A robot joint's reducer carries the next link on crossed rollers. This part is the body at the output end and half of the fixed race. z = 0 is the face under its screw heads; plus is toward the gear.

1. Rollers: 4 mm diameter, lying at plus and minus 45° on a 35 mm circle at z = 4. The moving ring inside is 34.2 mm across.
2. A second race ring closes the channel from z = 4. It has a 42.98 mm spigot with an O-ring at z = 8.9, and a clamping face at z = 10.5. On a 49 mm circle it has eight 3.4 mm holes from 30°, four M2 threads from 7.5° and a 2.6 mm dowel hole at 232.5°.
3. M2 x 10 screws must reach 2.5 mm into those threads.
4. A 30 x 38 x 4 mm lip seal sits between z = -3.8 and 0.2.
5. The next link's face is at z = -5. A 56 mm bore surrounds the body.
6. Load: 820 N sideways with 41 N m of tilt.
7. Quantity: 4,000 a year.

The rollers run directly on this ring, so it is 100Cr6, turned from bearing tube. Only the race is induction hardened, which leaves the screw holes in soft steel. Race, pocket and joint face are then ground.

The race is a single 45° cone that ends at the rollers' plane. The grinding wheel can reach it through the open 43 mm pocket, and the rollers can be laid in before the ring goes on.

At 55 mm the body clears the housing bore by 0.5 mm all round. The M3 holes then have 1.3 mm of wall outward and to the pocket, down to 0.8 mm at its tapered mouth. The M2 heads sit in 3 mm counterbores, so a 10 mm screw reaches through the 10.5 mm body with 2.5 mm left for thread.

A boss 42.5 mm across gives the seal a 2.25 mm wall and stops 1 mm short of the next link. The pocket's mouth is tapered so that the O-ring isn't cut.

The part in FreeCAD (millimetres):

```python
"""Outer ring. The body: seal bore, one half of the outer race, and the pocket for the other half."""

import math

import FreeCAD as App
import Part
from FreeCAD import Vector

EDGE = 0.3  # usual edge break and lead-in
SMALL_EDGE, FINE_EDGE = 0.2, 0.1
ROOT_R = 0.5  # inside corners of hardened rings
RACE_PCD = 35
ROLLER_D = 4
RACE_V = ROLLER_D / math.sqrt(2)  # half the diagonal of the square channel; sorted rollers fill it without play
RACE_GAP = 0.4  # from the pitch circle to each ring's land
RACE_HALF = RACE_V - RACE_GAP  # half the V's width at the lands
OUTER_LAND_D = RACE_PCD + 2 * RACE_GAP
OUTER_APEX_D = RACE_PCD + 2 * RACE_V
RACE_Z = 9  # the rollers' plane, from the next link's face, as is BODY_Z
DOWEL_D = 2.5
DOWEL_SEAT = 3
DOWEL_SEAT_D = DOWEL_D - 0.01  # driven in; the piece over each dowel keeps it captive
REAM_PAST = 0.6  # drilled hole under a dowel
SEAL_OD = 38
BODY_D, BODY_Z = 55, 5
BODY_L = 10.5  # to the seam with the race ring
BOSS_D, BOSS_H, SEAL_SEAT = 42.5, 4, 0.2
POCKET_D, POCKET_Z = 43, RACE_Z - BODY_Z  # takes the race ring's spigot
BODY_SCREWS = 8
BODY_PCD = 49
BODY_HOLE = 3.4
BODY_PHASE = 30
BODY_DOWEL_ANGLE = BODY_PHASE + 180 / BODY_SCREWS
POCKET_LEAD_L, POCKET_LEAD = 0.8, 0.4  # lead-in for the O-ring: length, depth
RACE_SCREWS = 4
RACE_HOLE = 2.4
RACE_SINK_D = 4.3
RACE_SINK = 3
RACE_SCREW_PHASE = BODY_DOWEL_ANGLE + 360 / BODY_SCREWS


def polar(r, angle):
    return Vector(r * math.cos(math.radians(angle)), r * math.sin(math.radians(angle)), 0)


def circle_of(pcd, count, start=0):
    return [polar(pcd / 2, start + 360 * k / count) for k in range(count)]


def chamfered(corners):
    """(diameter, z) points of a turned outline; a third number chamfers that corner."""
    points = []
    for k, (d, z, *size) in enumerate(corners):
        if not size:
            points.append((d, z))
            continue
        for d2, z2, *_ in (corners[k - 1], corners[(k + 1) % len(corners)]):
            share = size[0] / math.hypot((d2 - d) / 2, z2 - z)
            points.append((d + (d2 - d) * share, z + (z2 - z) * share))
    return points


def turned(*corners, rounds=()):
    """A turned piece about Z; rounds are (diameter, z) of the corners filleted with ROOT_R."""
    points = [Vector(d / 2, 0, z) for d, z in chamfered(corners)]
    section = Part.Face(Part.makePolygon(points + points[:1]))
    piece = section.revolve(Vector(0, 0, 0), Vector(0, 0, 1), 360)
    if rounds:
        edges = [e for e in piece.Edges if isinstance(e.Curve, Part.Circle)
                 and any(abs(e.Curve.Radius - d / 2) < 1e-4 and abs(e.Curve.Center.z - z) < 1e-4
                         for d, z in rounds)]
        piece = piece.makeFillet(ROOT_R, edges)
    return piece


def bored_hole(d, depth, past=0, edge=SMALL_EDGE):
    """Cutter for a blind hole down from z = 0: countersink, full size to depth and past it, then the drill's point."""
    floor = depth + past
    return turned((0, 0), (d + 2 * edge, 0), (d, -edge), (d, -floor),
                  (0, -floor - d / 2 / math.tan(math.radians(59))))


def through_hole(d, length, edge=FINE_EDGE):
    """Cutter for a hole up from z = 0, chamfered at both mouths."""
    return turned((0, 0), (d + 2 * edge, 0), (d, edge), (d, length - edge), (d + 2 * edge, length), (0, length))


BODY_SCREWS_AT = circle_of(BODY_PCD, BODY_SCREWS, BODY_PHASE)
BODY_DOWEL_AT = polar(BODY_PCD / 2, BODY_DOWEL_ANGLE + 180)
RACE_SCREWS_AT = circle_of(BODY_PCD, RACE_SCREWS, RACE_SCREW_PHASE)


ring = turned(
    (SEAL_OD, -BOSS_H, EDGE), (BOSS_D, -BOSS_H, EDGE), (BOSS_D, 0), (BODY_D, 0, EDGE), (BODY_D, BODY_L, EDGE),
    (POCKET_D + 2 * POCKET_LEAD, BODY_L), (POCKET_D, BODY_L - POCKET_LEAD_L),
    (POCKET_D, POCKET_Z), (OUTER_APEX_D, POCKET_Z),
    (OUTER_LAND_D, POCKET_Z - RACE_HALF), (OUTER_LAND_D, SEAL_SEAT), (SEAL_OD, SEAL_SEAT),
    rounds=[(BOSS_D, 0), (SEAL_OD, SEAL_SEAT)])

body_hole = through_hole(BODY_HOLE, BODY_L)
dowel_hole = bored_hole(DOWEL_SEAT_D, DOWEL_SEAT, past=REAM_PAST)
race_hole = Part.makeCylinder(RACE_HOLE / 2, BODY_L).fuse(Part.makeCylinder(RACE_SINK_D / 2, RACE_SINK))

holes = [body_hole.translated(at) for at in BODY_SCREWS_AT]
holes.append(dowel_hole.translated(BODY_DOWEL_AT + Vector(0, 0, BODY_L)))
holes += [race_hole.translated(at) for at in RACE_SCREWS_AT]

result = ring.cut(holes)
Part.show(result)
```
